Design the foot of a slewing robot arm. Measured from the slewing axis at table level, eight M24 bolts hold it at (±375, ±265) and (±265, ±375) mm, and two 20 mm pins place it at (-322, -322) and (322, 322). On top, a reducer centres on 350 mm, seats 245 mm up, and takes twelve M16 x 60 from below on a 290 mm circle. A cable tube with a 111.5 mm flange, 6 mm thick, sits under its middle. A stop post slides ±70 mm sideways, 288 mm behind the axis. Its foot, 39.4 mm wide and 64 mm long, runs 230 to 250 mm up between two round 40 mm cushions, and its head in a plate lying 320 mm up, held by four M10 on a 358 mm radius, 9 and 25 degrees to either side of straight back. The post takes 38 kN. A cable box mounts 392 mm behind and 85 mm up on four M6, 130 x 100 mm apart, with a 90 mm opening. Level with the opening's middle, two more M6 hold the cable entry, 54 mm to either side, and one earths the foot, 84 mm to the right as seen from behind. A fork lift carries it on two 100 mm forks. Tilt reaches 25 kN m. Fifty a year.

Tilt has to run from a 350 mm ring out to widely spaced bolts, with cables inside and bolts driven from below. A bell open at the bottom does this. It is sand cast in ductile iron, sole down over one core, with side cores for the fork pockets and the box pad.

The skirt flares to the feet with walls of about 16 mm. The feet are faced to 28 mm, and the deck under the reducer to 33 mm, which leaves the M16 bolts 27 mm of thread. Seat and bolt faces are machined from above and below.

At the rear a tower rises to 320 mm and carries the stop's upper plate, so the post is held at both ends; held only at its foot, it would lever 38 kN out of a 20 mm deep groove. The pockets slant, which costs a 40 mm thick fork about 25 mm of their width. At 112 mm wide they would leave it only 88 mm and shut out a standard 100 mm fork, so they are 142 mm wide and leave it 118 mm.

The model, in FreeCAD:

```python
"""Base."""

import math

import FreeCAD as App
import Part
from FreeCAD import Vector


def facing(way, x=0, y=0, z=0):
    """The plane through a point that looks along an axis."""
    normal = Vector(*[(way[1] == axis) * (1 if way[0] == "+" else -1) for axis in "XYZ"])
    along = Vector(0, 1, 0) if way[1] == "X" else Vector(1, 0, 0)
    return App.Placement(Vector(x, y, z), App.Rotation(along, normal.cross(along), normal, "ZXY"))


def shifted(plane, x=0, y=0, z=0):
    """The plane, moved along its own axes."""
    return plane * App.Placement(Vector(x, y, z), App.Rotation())


def polar(radius, angle, x=0, y=0):
    return x + radius * math.cos(math.radians(angle)), y + radius * math.sin(math.radians(angle))


def circle_of(d, count, start=0):
    return [polar(d / 2, start + 360 * k / count) for k in range(count)]


def corners(dx, dy, x=0, y=0):
    return [(x + i * dx / 2, y + j * dy / 2) for i, j in ((-1, -1), (1, -1), (1, 1), (-1, 1))]


XY = App.Placement()
XZ = App.Placement(Vector(0, 0, 0), App.Rotation(Vector(1, 0, 0), 90))
CENTRE = ((0, 0),)
PITCH = {6: 1, 10: 1.5}
STOCK = 4  # on cast faces that are machined
LEAD_IN = 0.5
A1_CARRIER = 350
A1_CARRIER_BOLTS = circle_of(290, 12, 15)
BASE_TOP, DECK_Z, FOOT_H = 250, 212, 28
BASE_SKIRT = [(0, -STOCK), (388, -STOCK), (386, 22, 6), (366, 24, 8), (338, 118, 400), (292, 222, 60), (218, 238, 8), (214, BASE_TOP + STOCK), (0, BASE_TOP + STOCK)]
BASE_ROOM = [(0, -45), (350, -45), (356, -STOCK), (322, 114, 400), (282, 206, 40), (250, DECK_Z - STOCK, 20), (48, DECK_Z - STOCK, 8), (46, 290), (0, 290)]
BASE_BOLTS = corners(750, 530) + corners(530, 750)  # eight M24, 830 over the feet
BASE_PINS = [(-322, -322), (322, 322)]
FOOT_R = 40
FOOT = [(300, 120), (415, 240, FOOT_R), (415, 282, FOOT_R), (282, 415, FOOT_R), (240, 415, FOOT_R), (120, 300)]
FORK_SLOT = [(150, 116), (292, 116), (243, 196), (98, 196)]  # it slants, so a fork 40 thick finds 118 of its 142
FORK_FRAME = [(26, 364, 57, 15), (120, 336, 67, 23), (206, 297, 77, 31)]  # height, radius, and the two angles of the raised band
TOWER_R, TOWER_IN, TOWER_HALF, TOWER_TOP = 378, 338, 30, 320
STOP_X, STOP_GROOVE_W, STOP_GROOVE_H, STOP_SHOE_L, STOP_TRAVEL = -288, 40, 20, 64, 70  # the trailing stop
STOP_ENDS = [(STOP_X, side * (STOP_TRAVEL + (STOP_SHOE_L + STOP_GROOVE_W) / 2)) for side in (-1, 1)]
BOX_PAD_X, BOX_Z = -392, 85  # low, so that the harness passes under the rear fork pocket
BOX_PLANE = facing("-X", BOX_PAD_X, 0, BOX_Z)
BOX_FEET = corners(130, 100)
CABLE_WINDOW = 90
ENTRY_SCREWS = [(-54, 0), (54, 0)]
BOND_AT = (-84, 0)


def corner_at(points, k):
    """A corner, the directions to its neighbours, and half the angle between them."""
    before, corner, after = [Vector(*points[i % len(points)][:2]) for i in (k - 1, k, k + 1)]
    back, ahead = (before - corner).normalize(), (after - corner).normalize()
    return corner, back, ahead, back.getAngle(ahead) / 2


def outline(points, plane=XY):
    """A closed wire through (x, y) corners; a third number rounds that corner."""
    turning = sum(a[0] * b[1] - b[0] * a[1] for a, b in zip(points, [*points[1:], points[0]]))
    points = points[::1 if turning > 0 else -1]
    turns = []
    for k, point in enumerate(points):
        if len(point) == 3:
            corner, back, ahead, half = corner_at(points, k)
            radius = point[2]
            reach = radius / math.tan(half)
            middle = corner + (back + ahead).normalize() * (radius / math.sin(half) - radius)
            turns.append([corner + back * reach, middle, corner + ahead * reach])
        else:
            turns.append([Vector(*point)])
    edges = []
    for turn, following in zip(turns, turns[1:] + turns[:1]):
        if len(turn) == 3:
            edges.append(Part.Arc(*turn).toShape())
        edges.append(Part.LineSegment(turn[-1], following[0]).toShape())
    wire = Part.Wire(edges)
    wire.Placement = plane
    return wire


def inset(points, distance):
    """The corners of a convex outline, moved inward."""
    moved = []
    for k, point in enumerate(points):
        corner, back, ahead, half = corner_at(points, k)
        corner = corner + (back + ahead).normalize() * (distance / math.sin(half))
        moved.append((corner.x, corner.y, *[radius - distance for radius in point[2:]]))
    return moved


def spun(profile):
    """Revolves a (radius, height) profile about Z."""
    return Part.Face(outline(profile, XZ)).revolve(Vector(0, 0, 0), Vector(0, 0, 1), 360)


def ruled(*wires):
    return Part.makeLoft(list(wires), True, True)


def rounded_rectangle(length, width, radius, plane=XY):
    return outline([(x, y, radius) for x, y in corners(length, width)], plane)


def pad(length, width, radius, z0, z1, plane=XY, draft=3):
    """A drafted pad with round corners; the sizes hold at z1."""
    grow = (z1 - z0) * math.tan(math.radians(draft))
    return ruled(rounded_rectangle(length + 2 * grow, width + 2 * grow, radius + grow, shifted(plane, z=z0)),
                 rounded_rectangle(length, width, radius, shifted(plane, z=z1)))


def sector(r0, r1, middle, half, radius, z=0):
    """The wire round part of a ring, with round corners."""
    def at(r, angle):
        return Vector(*polar(r, middle + angle), z)

    def turn(r, centre_r, side):
        slip = math.degrees(math.asin(radius / centre_r))
        centre = at(centre_r, side * (half - slip))
        on_arc = at(r, side * (half - slip))
        on_side = at(math.sqrt(centre_r ** 2 - radius ** 2), side * half)
        return [on_arc, centre + (on_arc + on_side - centre * 2).normalize() * radius, on_side]

    a, b = [turn(r1, r1 - radius, side) for side in (-1, 1)]
    c, d = [turn(r0, r0 + radius, side) for side in (1, -1)]
    curves = [
        Part.Arc(a[0], at(r1, 0), b[0]),
        Part.Arc(*b),
        Part.LineSegment(b[2], c[2]),
        Part.Arc(*c[::-1]),
        Part.Arc(c[0], at(r0, 0), d[0]),
        Part.Arc(*d),
        Part.LineSegment(d[2], a[2]),
        Part.Arc(*a[::-1]),
    ]
    return Part.Wire([curve.toShape() for curve in curves])


def at_spots(cutter, plane, spots):
    """A copy of the cutter on each spot of a pattern."""
    return [cutter.transformed(shifted(plane, x, y).toMatrix()) for x, y in spots]


def faced(plane, d, spots=CENTRE, stock=5):
    """A round face, machined down to its plane."""
    return at_spots(Part.makeCylinder(d / 2, stock), plane, spots)


def seat(plane, d, depth):
    """A round bore with a lead-in."""
    r = d / 2
    return at_spots(spun([(0, -depth), (r, -depth), (r, -LEAD_IN), (r + LEAD_IN, 0), (0, 0)]), plane, CENTRE)


def track(plane, path, width, depth=0, above=0):
    """A keyway, flat or groove between two points."""
    a, b = [Vector(*point) for point in path]
    end = (b - a).normalize() * (width / 2)
    side = Vector(-end.y, end.x, 0)
    wire = Part.Wire([
        Part.LineSegment(a - side, b - side).toShape(),
        Part.Arc(b - side, b + end, b + side).toShape(),
        Part.LineSegment(b + side, a + side).toShape(),
        Part.Arc(a + side, a - end, a - side).toShape(),
    ])
    cutter = Part.Face(wire).extrude(Vector(0, 0, depth + above))
    return at_spots(cutter, shifted(plane, z=-depth), CENTRE)


def through_holes(plane, spots, d, depth):
    return at_spots(Part.makeCylinder(d / 2, depth + 1, Vector(0, 0, -depth - 1)), plane, spots)


def tap_drill(d):
    return round(d - PITCH[d] + 0.01, 1)


def tapped_holes(plane, spots, d, depth, point=140):
    """Blind threads, with three pitches to spare."""
    r, core, deep = d / 2, tap_drill(d) / 2, depth + 3 * PITCH[d]
    profile = [(0, -deep - core / math.tan(math.radians(point / 2))), (core, -deep), (core, -depth), (r, -depth), (r, 0), (0, 0)]
    return at_spots(spun(profile), plane, spots)


def base_outside():
    parts = [spun(BASE_SKIRT)]
    foot_l = FOOT_H + 2 + STOCK
    foot = ruled(outline(FOOT, shifted(XY, z=-STOCK)),
                 outline(inset(FOOT, foot_l * math.tan(math.radians(3))), shifted(XY, z=foot_l - STOCK)))
    parts += [foot.rotated(Vector(0, 0, 0), Vector(0, 0, 1), 90 * k) for k in range(4)]
    band = Part.makeLoft([outline([polar(r - 6, a + 4), polar(r + 9, a), polar(r + 12, (a + b) / 2) + (r,), polar(r + 9, b), polar(r - 6, b - 4), polar(r - 60, (a + b) / 2)], shifted(XY, z=z))
                          for z, r, a, b in FORK_FRAME], True, False, False, 8)
    parts += [band, band.mirror(Vector(0, 0, 0), Vector(0, 1, 0)), band.mirror(Vector(0, 0, 0), Vector(1, 0, 0)), band.rotated(Vector(0, 0, 0), Vector(0, 0, 1), 180)]
    parts.append(ruled(sector(235, TOWER_R + 6, 180, TOWER_HALF + 3, 14, 10), sector(240, TOWER_R, 180, TOWER_HALF + 1, 14, BASE_TOP)))
    parts.append(ruled(sector(TOWER_IN - 3, TOWER_R - 0.5, 180, TOWER_HALF + 0.6, 14, BASE_TOP), sector(TOWER_IN, TOWER_R - 3, 180, TOWER_HALF, 14, TOWER_TOP + STOCK)))
    parts.append(pad(196, 130, 12, -30, 0, BOX_PLANE, draft=8))
    return parts[0].multiFuse(parts[1:]).removeSplitter()


def base_rooms():
    parts = [spun(BASE_ROOM)]
    for side in (-1, 1):
        slot = Part.Face(outline([(side * x, z, 14) for x, z in FORK_SLOT], shifted(XZ, z=345)))
        parts.append(slot.extrude(Vector(0, 2 * 345, 0)))
    parts.append(ruled(sector(200, TOWER_R - 13, 180, TOWER_HALF - 1, 14, -40), sector(204, TOWER_R - 18, 180, TOWER_HALF - 2, 14, DECK_Z - STOCK - 1)))
    window = Part.makeCylinder(CABLE_WINDOW / 2, 150, Vector(0, 0, -120))
    parts += at_spots(window, BOX_PLANE, CENTRE)
    return parts[0].multiFuse(parts[1:]).removeSplitter()


BASE_CUTS = {
    "sole": faced(facing("-Z"), 1010),
    "pins": through_holes(facing("-Z"), [(x, -y) for x, y in BASE_PINS], 20, FOOT_H + 2),
    "deck": faced(facing("-Z", z=DECK_Z), 330, stock=6),
    "top": faced(facing("+Z", z=BASE_TOP), 440),
    "carrier seat": seat(facing("+Z", z=BASE_TOP), A1_CARRIER, 5),
    "tube seat": seat(facing("+Z", z=BASE_TOP - 5), 112, 6),
    "carrier bolts": through_holes(facing("+Z", z=BASE_TOP - 5), A1_CARRIER_BOLTS, 17.5, BASE_TOP - 5 - DECK_Z),
    "tower top": track(facing("+Z", z=TOWER_TOP), [(-334, -170), (-334, 170)], 96, 0, 5),
    "cover screws": tapped_holes(facing("+Z", z=TOWER_TOP), [polar(358, 180 + a) for a in (-25, -9, 9, 25)], 10, 23),
    "stop groove": track(facing("+Z", z=BASE_TOP), STOP_ENDS, STOP_GROOVE_W, STOP_GROOVE_H, 1),
    "bolt faces": faced(facing("+Z", z=FOOT_H), 50, spots=BASE_BOLTS),
}
BASE_DRILLED = {
    "bolts": through_holes(facing("+Z", z=FOOT_H), BASE_BOLTS, 25, FOOT_H),
    "box screws": tapped_holes(BOX_PLANE, [*BOX_FEET, *ENTRY_SCREWS, BOND_AT], 6, 12),
}
# The piece is screwed down through these for milling; those that stay open vent and drain it.
BASE_FIXTURE = {"Z": through_holes(facing("+Z", z=240), circle_of(510, 4, 45), 8, 40)}

base = base_outside().cut(base_rooms()).removeSplitter()
base = base.cut([cutter for cuts in (BASE_FIXTURE, BASE_CUTS, BASE_DRILLED) for cutters in cuts.values() for cutter in cutters])

result = base.removeSplitter()
Part.show(result)
```
